The thin outer skin of a robot's mast is screwed to the steel spine inside it. Near the foot, one small tab on each side takes that screw. Datum: floor under the drive axle, x outward, y to the rear.

- The spine tube's outer face is at x = 55; the base plate's top is at z = 297. Both are steel, and the tab is fixed to them.
- A lug of the skin lies against the tab's front face at y = -272, with an M5 nut at x = 71, z = 331.
- The screw goes in from behind, through the mast's open back, which is clear out to x = 85. Its head is 9.5 mm across.
- Load: 100 N along y, either way, and 40 N down.
- The skin is a folded and welded part, so the nut's place varies by about half a millimetre.
- 200 a year.

A flat tab set in the corner between tube and plate can be welded along two edges, so it needs no bend or gusset. It is laser-cut from 4 mm S235, the same family of steel as its neighbours.

It is 28 mm wide and ends at x = 83, still inside the mast's open back. Its height of 45 mm leaves 11 mm above the screw's centre, enough for the head to bear on. Even if only the weld on the tube held, 100 N at 16 mm would bend the 45 x 4 mm section with 13 MPa.

The hole is 6 mm for an M5 screw, which gives half a millimetre all round for the skin's scatter, and the 9.5 mm head still covers it. The free upper corner is rounded to 6 mm, since hands pass it.

The part in CadQuery (millimetres):

```python
"""Mast ear. Welded in the corner between the base plate and a tube of the spine.

The origin is that corner, at half the tab's thickness: x = 55, y = -270, z = 297 from the brief's datum.
"""

import cadquery as cq

SPINE = (20, 40)
SPINE_X = 45
MAST_LUG_SCREW = (71, 331)
EAR = (28, 4, 45)
FRAME_Z = 297
CLEAR = {3: 3.4, 4: 4.5, 5: 5.5, 6: 6.6, 8: 9}
SPINE_OUT = SPINE_X + SPINE[0] / 2

w, t, h = EAR
ear = (
    cq.Workplane("XZ")
    .rect(w, h, centered=False)
    .moveTo(MAST_LUG_SCREW[0] - SPINE_OUT, MAST_LUG_SCREW[1] - FRAME_Z)
    .circle(CLEAR[5] / 2 + 0.25)
    .extrude(t / 2, both=True)
    .edges("|Y and >X and >Z")
    .fillet(6)
)

result = ear
```
